The bracket joins a vacuum pump to its motor and carries both. Datum: x = 0 at the pump face, y = 0 on the shaft, z = 0 at the bench; shaft at z = 108.

- Pump: spigot 38, four M5 on 48 at 45°, heads inside.
- Motor at x = 77: flange 105, spigot 70 × 2.5, four M6 on 85 at 45°, heads inside. Coaxial within 0.1.
- Oil case on the pump face, z = 56 to 190, 120 wide: four M6 at y ±53.5, z 64 and 182. Oil at 80 °C, 0.3 bar.
- Top at z = 190: handle, M6 at x 59, y ±48.5; plate studs 2 mm at x 7.5 and 46.5, y ±40.
- Cord clip: M4, motor side, y 0, z 171.
- Feet: M5 at x −58 and 168, y ±45.5, underside z = 12.
- Under motor and case, stay below z = 34.
- Tool access to a 40 mm coupling.
- Loads: 18 kg in all, motor 9.6 kg; 6.3 N·m at start.
- 5,000 a year.

Two heavy units hang from opposite faces and their shafts must line up, so I make one stiff hollow tower on two rails. At 5,000 a year a die casting in A380 pays for its tool and keeps the weight down.

The tower is open below, so a core with 0.75° draft forms the room. The end walls are at least 4 mm thick and the sides at least 3 mm. Windows of about 63 × 96 mm on both sides let keys reach the coupling and the inward screw heads. Left open, they would also let a hand reach the coupling while it turns at 1400 rpm, about 40 mm behind the opening. So each side has two M4 threads, at x = 38.5, z = 60 and 172, for a 1 mm steel cover of 73 × 124 mm that stays screwed on whenever the pump runs. The wall is at least 3.2 mm thick there, which gives four turns of thread: enough for a cover of 71 g. I ask the pump's designer for the two covers, each with two 4.5 mm holes 112 mm apart, and for four M4 × 6 screws with lock washers. The covers don't close the tower's underside, where a way 32 mm high stays open under each end wall, so the pump must run only on its feet, and nobody may reach under it while it turns. I ask the designer to put that warning on the pump and in its manual.

The 38 and 70 mm registers are bored from the motor side in one set-up, which keeps them coaxial. Spot faces inside give the screw heads flat seats.

The bare end wall is too thin for the case's M6 threads, so ribs behind them bring the metal to at least 8 mm. The rails run from x = −69 to 179, beyond the feet, and stop at z = 32, under the motor. Pockets in their ends take the foot nuts.

CAD program (CadQuery, mm):

```python
"""Bracket."""

from math import cos, radians, sin, tan
import cadquery as cq

AXIS_Z = 108
CLOSE_M5 = 5.3
CLEAR_M5 = 5.5
CLEAR_M6 = 6.6
BRACKET_L, BRACKET_W, BRACKET_TOP, BRACKET_WALL = 77, 123, 190, 4
BRACKET_DRAFT, CORE_DRAFT = 0.5, 0.75
FOOT_H = 12
FOOT_X = (-58, 168)
RAIL_Y = 45.5
RAIL_FRONT, RAIL_BACK, RAIL_TOP, RAIL_NOSE, RAIL_GAP, POCKET_FLOOR = -69, 179, 32, 19, 60, 16
WINDOW_X, WINDOW_Z, WINDOW_L, WINDOW_H = 38.5, 116, 63, 96
COVER_PITCH = 112  # a steel cover guards each window, on one screw above it and one below
COVER_SCREWS = [(0, s * COVER_PITCH / 2) for s in (-1, 1)]
FACE_BOTTOM = 54  # lower edge of the milled pump face
MOTOR_SPIGOT, MOTOR_PCD, MOTOR_FLANGE = 70, 85, 105  # IEC 60072, frame 71, B14
PUMP_SPIGOT = 38
PUMP_PCD = 48
PUMP_SEAT_X, MOTOR_SEAT_X = 4.5, 73  # screw seats in the coupling room
HANDLE_X = 59
HANDLE_L = 114
HANDLE_POST = 17
HANDLE_PITCH = HANDLE_L - HANDLE_POST
HANDLE_SCREWS = [(HANDLE_X, s * HANDLE_PITCH / 2) for s in (-1, 1)]
TAG_X = 27
TAG_W = 46
TAG_L = 92
STUD_D = 2
TAG_STUDS = [(s * (TAG_W / 2 - 3.5), t * (TAG_L / 2 - 6)) for s in (-1, 1) for t in (-1, 1)]
CASE_Z = 123
CASE_SCREW_PITCH, CASE_SCREW_RISE = 107, 118
CASE_SCREWS = [(s * CASE_SCREW_PITCH / 2, t * CASE_SCREW_RISE / 2) for s in (-1, 1) for t in (-1, 1)]
P_CLIP_Y = 0
P_CLIP_Z = 183
P_CLIP_REACH = 12
FEET = [(x, y) for x in FOOT_X for y in (-RAIL_Y, RAIL_Y)]
BACK_FACE = cq.Plane((BRACKET_L, 0, BRACKET_TOP), (0, 0, -1), (1, 0, 0)).rotated((0, -BRACKET_DRAFT, 0))  # x runs down it
P_CLIP_SCREW = (BRACKET_TOP - P_CLIP_Z + P_CLIP_REACH, P_CLIP_Y)


def holes(body, plane, places, *steps):
    """Stepped holes, each step a (diameter, depth), sunk into the piece from a plane."""
    for d, depth in steps:
        body = body.cut(cq.Workplane(plane).pushPoints(places).circle(d / 2).extrude(-depth))
    return body


def bolt_circle(d):
    return [(d / 2 * cos(radians(a)), d / 2 * sin(radians(a))) for a in range(45, 360, 90)]


def section(x, z=AXIS_Z, facing=1):
    """The plane across the shaft at x."""
    return cq.Plane((x, 0, z), (0, 1, 0), (facing, 0, 0))


def ridge(width, height, draft):
    """A long bar on the foot plane, its sides leaning in by the draft."""
    top = width / 2 - height * tan(radians(draft))
    return (
        cq.Workplane(section(0, FOOT_H))
        .polyline([(-width / 2, 0), (width / 2, 0), (top, height), (-top, height)])
        .close()
        .extrude(2 * RAIL_BACK, both=True)
    )


def bracket_room():
    """The hollow of tower and rails, open below"""
    rails = (
        cq.Workplane("XY", origin=(sum(FOOT_X) / 2, 0, FOOT_H))
        .pushPoints([(0, -RAIL_Y), (0, RAIL_Y)])
        .rect(195 - 2 * 3, 23 - 2 * 3)
        .offset2D(3)
        .extrude(RAIL_TOP - BRACKET_WALL - FOOT_H, taper=2.5)
        .edges(">Z")
        .fillet(1.5)
    )
    tower = (
        cq.Workplane("XY", origin=(BRACKET_L / 2, 0, FOOT_H))
        .rect(BRACKET_L - 2 * BRACKET_WALL - 2 * 4, BRACKET_W - 6 - 2 * 4)
        .offset2D(4)
        .extrude(BRACKET_TOP - BRACKET_WALL - FOOT_H, taper=CORE_DRAFT)
        .edges(">Z")
        .fillet(1)
    )
    room = rails.union(tower)
    for y in (-CASE_SCREW_PITCH / 2, CASE_SCREW_PITCH / 2):  # ribs for the case screws
        room = room.cut(cq.Solid.makeCone(11, 12.3, BRACKET_TOP - FACE_BOTTOM, cq.Vector(-3, y, FACE_BOTTOM)))
    for x, y in HANDLE_SCREWS:
        room = room.cut(cq.Solid.makeCone(9.2, 9.7, 9, cq.Vector(x, y, BRACKET_TOP - 9)))
    # the gap between the rails runs under the tower
    return room.union(ridge(RAIL_GAP + 1, RAIL_TOP - FOOT_H, 2))


def bracket_openings():
    """Windows and cored bores, by the side that they open to."""
    near = (
        cq.Workplane("ZX", origin=(WINDOW_X, -BRACKET_W / 2, WINDOW_Z))
        .rect(WINDOW_H - 2 * 4, WINDOW_L - 2 * 4)
        .offset2D(4)
        .extrude(18, taper=2.5)
    )

    def cored(d, x, facing):
        start = cq.Vector(x - 5 * facing, 0, AXIS_Z)
        return cq.Workplane(obj=cq.Solid.makeCone(d / 2 - 1.2, d / 2 - 0.3, 10, start, cq.Vector(facing, 0, 0)))

    return {"-Y": near, "+Y": near.mirror("XZ"),
            "-X": cored(PUMP_SPIGOT, 3, -1), "+X": cored(MOTOR_SPIGOT, BRACKET_L - 3, 1)}


def bracket_casting():
    lean = (BRACKET_TOP - FOOT_H) * tan(radians(BRACKET_DRAFT))
    stock, toe = 0.3, FOOT_H + 1.5
    rails = (
        cq.Workplane("XZ")
        .polyline([(RAIL_FRONT, FOOT_H), (RAIL_BACK, FOOT_H), (RAIL_BACK - 0.2, toe), (RAIL_BACK - RAIL_NOSE, RAIL_TOP),
                   (RAIL_FRONT + RAIL_NOSE, RAIL_TOP), (RAIL_FRONT + 0.2, toe)])
        .close()
        .extrude(BRACKET_W, both=True)
    )
    tower = (
        cq.Workplane("XZ")
        .polyline([(-stock - lean, FOOT_H), (BRACKET_L + lean, FOOT_H), (BRACKET_L, BRACKET_TOP), (-stock, BRACKET_TOP)])
        .close()
        .extrude(BRACKET_W, both=True)
        .faces(">Z")
        .edges(">X")
        .fillet(1.5)
    )
    pockets = (  # pockets for the foot screws
        cq.Workplane("XY", origin=(0, 0, POCKET_FLOOR))
        .pushPoints([(x, y) for x in (RAIL_FRONT, RAIL_BACK) for y in (-RAIL_Y, RAIL_Y)])
        .rect(42 - 2 * 4, 20 - 2 * 4)
        .offset2D(4)
        .extrude(RAIL_TOP - POCKET_FLOOR, taper=-3)
    )
    casting = rails.union(tower).intersect(ridge(BRACKET_W, BRACKET_TOP, BRACKET_DRAFT)).cut(pockets)
    for hollow in (bracket_room(), *bracket_openings().values()):
        casting = casting.cut(hollow)
    return casting


bracket = bracket_casting().cut(
    cq.Workplane("XY", origin=(-5, 0, FACE_BOTTOM)).box(5, 2 * BRACKET_W, BRACKET_TOP, centered=(False, True, False))
)
bracket = holes(bracket, section(BRACKET_L + 2), [(0, 0)], (MOTOR_FLANGE + 2, 2), (MOTOR_SPIGOT, 12), (PUMP_SPIGOT, 90))
bracket = holes(bracket, section(MOTOR_SEAT_X), [(0, 0)], (MOTOR_PCD + 13, 3))
bracket = holes(bracket, section(PUMP_SEAT_X + 3), [(0, 0)], (PUMP_PCD + 12, 3))
bracket = holes(bracket, section(BRACKET_L), bolt_circle(MOTOR_PCD), (CLEAR_M6, 8))
bracket = holes(bracket, section(PUMP_SEAT_X), bolt_circle(PUMP_PCD), (CLOSE_M5, 8))
bracket = holes(bracket, section(0, CASE_Z, facing=-1), CASE_SCREWS, (6, 15))
bracket = holes(bracket, cq.Plane.named("XY", (0, 0, BRACKET_TOP)), HANDLE_SCREWS, (6, 15))
bracket = holes(bracket, cq.Plane.named("XY", (0, 0, POCKET_FLOOR)), FEET, (CLEAR_M5, 8))
bracket = holes(bracket, cq.Plane.named("XY", (TAG_X, 0, BRACKET_TOP)), TAG_STUDS, (STUD_D, 6))
bracket = holes(bracket, BACK_FACE, [P_CLIP_SCREW], (4, 10))  # for the cord's clip
# M4 for the window covers, through both sides
bracket = holes(bracket, cq.Plane.named("XZ", (WINDOW_X, -BRACKET_W / 2, WINDOW_Z)), COVER_SCREWS, (4, BRACKET_W))

result = bracket
```
